- The yellow outer panel on a sorting robot's black tail shell: it gives the colour, takes scuffs and frames the tail light.
- Datum: the robot's middle plane and the floor.
- Shell: a flat upright face 239 mm behind the robot's centre, up to 151 mm high, where it rounds into a slope. At both sides it curves forward into the corners.
- Bumper: moves in and out through an opening in the shell, whose sides run from 94 mm off the middle at 86 mm high to 139 mm at 16 mm high. The bumper stands 1 mm clear of the opening's edges.
- Light: a bar lens 169.6 x 6.6 mm, centred 143.5 mm high; its flange, 2 mm thick, is bonded behind the panel, and so are three bosses for its board. The shell has a window for them, 184 x 28 mm, from 122 to 150 mm high.
- The nose has a shell of the same shape and gets a panel with another light opening.
- Light knocks and wiping with cleaner. 40 tails a year.

Nose and tail have the same surface, so one forming tool can serve both panels, 80 formings a year. I vacuum form yellow ABS, 2.5 mm thick, and rout the outline and the light's opening afterwards. Only the routing differs between the two ends.

The panel follows the shell at 0.5 mm, the thickness of a foam tape that holds it without visible screws.

Its outline is an arch. The top edge is at 152 mm, where the shell begins to round, so the panel needs no tight bend there. It is 242 mm wide at the top, with 16 mm corners, and its legs spread to 330 mm at the foot. The inner edges follow the bumper's opening, so the bumper moves past them without touching. Above the bumper a band 66 mm high remains, which carries the light.

The opening for the light is 170 x 7 mm with 2 mm corners, which a small router bit can cut.

The model, in CadQuery:

```python
"""Tail cover, drawn at the nose, toward -x, with the floor at z = 0. A half turn about z brings it to the tail."""

import math
import cadquery as cq

SIDES = (-1, 1)
FAR = 600


def sin(degrees):
    return math.sin(math.radians(degrees))


def cos(degrees):
    return math.cos(math.radians(degrees))


def tan(degrees):
    return math.tan(math.radians(degrees))


SKIRT_Z, SKIRT_R, TOP_Z = 10, 9, 183
NOSE_X, NOSE_BLEND = 242, 70
BROW_Z, BROW_R, SLOPE = 158, 11, 27
BAND_CENTRE, BAND_EDGE_R = (114, 70), 10  # each corner band is an arc about a point beyond the middle
BAND_ROWS = [(0, 391, 0), (25, 394, 0), (50, 396, 0), (75, 397.5, 0), (100, 398.5, 0), (125, 399, 0), (150, 399, 8), (175, 391, 42), (200, 374, 40)]  # height, radius, lean
SIDE_Y, SIDE_Z, SIDE_LEAN, SHOULDER_R = 219, 44, 18.5, 15
SILL_Y = 201
SILL_KNEE = 38
SILL_R = 14
WALL = 2.5
TAPE = 0.5
SHELL_OUT = WALL + TAPE  # the yellow covers lie on the black shell
TRIM_X = 131
HULL_X, SHELL_DRAFT = 100, 1.5
LIP_PLAY = 1  # at x = -182 the end's top, which slopes with the draft, lies this far under TOP_Z
ARCH_TOP, ARCH_FOOT, ARCH_R, ARCH_FOOT_R = (121, 152), (165, 16), 16, 6
BUMPER_TOP, BUMPER_FOOT_Y, BUMPER_R = (94, 86), 139, 14
BUMPER_X = 250
LIGHT_Z, LIGHT_BAR = 143.5, 7
TAIL_LIGHT_WIDTH = 170
LENS_R = 2
SLOPE_X = 213  # middle of the slope
DECK_OUTLINE = [(182, 138), (158, 166)]


def side_y(z):
    return SIDE_Y - (z - SIDE_Z) * tan(SIDE_LEAN)


def slope_z(x):
    return BROW_Z + (NOSE_X - x) * tan(SLOPE)


def both_ways(half):
    """A closed symmetric outline from its half at positive first coordinate, counter-clockwise."""
    return [*half, *((-u, v) for u, v in reversed(half)), half[0]]


NOSE = cq.Plane(origin=(-NOSE_X, 0, LIGHT_Z), xDir=(0, -1, 0), normal=(-1, 0, 0))
SLOPE_FACE = cq.Plane(
    origin=(-SLOPE_X, 0, slope_z(SLOPE_X) - SHELL_OUT / cos(SLOPE)),
    xDir=(0, -1, 0),
    normal=(-sin(SLOPE), 0, cos(SLOPE)),
)


def waist(inset, top):
    """The body's section: leaning sides, tucked in at the sills, and a flat top."""
    tuck = (side_y(SILL_KNEE) - SILL_Y) / (SILL_KNEE - SKIRT_Z)
    section = (
        cq.Sketch()
        .polygon(both_ways([(SILL_Y + (-20 - SKIRT_Z) * tuck, -20), (side_y(SILL_KNEE), SILL_KNEE), (side_y(top), top)]))
        .vertices("not (<Y or >Y)")
        .fillet(SILL_R)
        .reset()
        .vertices(">Y")
        .fillet(SHOULDER_R)
        .reset()
    )
    return cq.Sketch().face(section.wires().val().offset2D(-inset, "intersection")[0])


def snout(inset):
    """The body's section drawn out lengthwise, with the draft that lets the end off the forming tool."""
    section = waist(inset - (TRIM_X - HULL_X) * tan(SHELL_DRAFT), TOP_Z - LIP_PLAY + (DECK_OUTLINE[0][0] - TRIM_X) * tan(SHELL_DRAFT))
    start = cq.Plane(origin=(-HULL_X, 0, 0), xDir=(0, -1, 0), normal=(-1, 0, 0))
    return cq.Workplane(start).placeSketch(section).extrude(BUMPER_X - HULL_X, taper=SHELL_DRAFT)


def band_plan(z, radius, inset):
    """The outline of the corner bands and the nose at one height."""
    length = NOSE_X - inset - HULL_X
    plan = cq.Face.makePlane(FAR, length).moved(cq.Location((-HULL_X - length / 2, 0, 0)))
    for s in SIDES:
        circle = cq.Wire.makeCircle(radius, cq.Vector(0, 0, 0), cq.Vector(0, 0, 1))
        disc = cq.Face.makeFromWires(circle).moved(cq.Location((BAND_CENTRE[0], s * BAND_CENTRE[1], 0)))
        plan = plan.intersect(disc).clean()
    face = plan.Faces()[0]
    corners = [v for v in face.Vertices() if v.Center().x < inset - NOSE_X + 1e-3]
    blended = face.fillet2D(NOSE_BLEND - inset, corners).clean()
    return blended.translate(cq.Vector(0, 0, z)).Faces()[0].outerWire()


def drum(inset):
    """The two corner bands, blended into the flat nose, under the nose's slope."""
    plans = [band_plan(z, radius - inset / cos(lean), inset) for z, radius, lean in BAND_ROWS]
    above = cq.Workplane(SLOPE_FACE).workplane(offset=SHELL_OUT - inset).rect(2 * FAR, 2 * FAR).extrude(FAR)
    return (
        cq.Workplane(obj=cq.Solid.makeLoft(plans))
        .clean()
        .cut(above)
        .faces(cq.selectors.ParallelDirSelector(SLOPE_FACE.zDir))
        .edges("not >Z")
        .fillet(BROW_R - inset)
    )


def hull(inset):
    """The front end of the body as one solid, with all its faces but the one at x = -HULL_X moved in by inset."""
    body = drum(inset).intersect(snout(inset))
    flanks = [f for f in body.faces().vals() if abs(f.normalAt().x + sin(SHELL_DRAFT)) < 1e-3]
    flank_edges = [e for f in flanks for e in f.Edges()]
    rim = [
        e
        for e in flank_edges
        if e.Center().x < -HULL_X - 1 and e.Center().z > inset + 1 and sum(e.isSame(other) for other in flank_edges) == 1
    ]
    below = cq.Workplane("XY").workplane(offset=SKIRT_Z + inset).rect(2 * FAR, 2 * FAR).extrude(-FAR)
    return (
        body.newObject(rim)
        .fillet(BAND_EDGE_R - inset)
        .cut(below)
        .faces("<Z")
        .edges("not >X")
        .fillet(SKIRT_R - inset)
    )


def arch_outline():
    """Nose and tail cover seen from ahead."""
    leg = [BUMPER_TOP, (BUMPER_FOOT_Y, ARCH_FOOT[1]), ARCH_FOOT, ARCH_TOP]
    return (
        cq.Sketch()
        .polygon(both_ways(leg))
        .vertices("not (<Y or >Y)")
        .fillet(BUMPER_R)
        .reset()
        .vertices(">Y")
        .fillet(ARCH_R)
        .reset()
        .vertices("<Y")
        .fillet(ARCH_FOOT_R)
        .reset()
    )


def arch():
    outline = cq.Workplane("YZ").placeSketch(arch_outline()).extrude(FAR, both=True)
    return hull(0).cut(hull(WALL)).intersect(outline)


light = cq.Workplane(NOSE).box(TAIL_LIGHT_WIDTH, LIGHT_BAR, 10).edges("|X").fillet(LENS_R)

result = arch().cut(light)
```
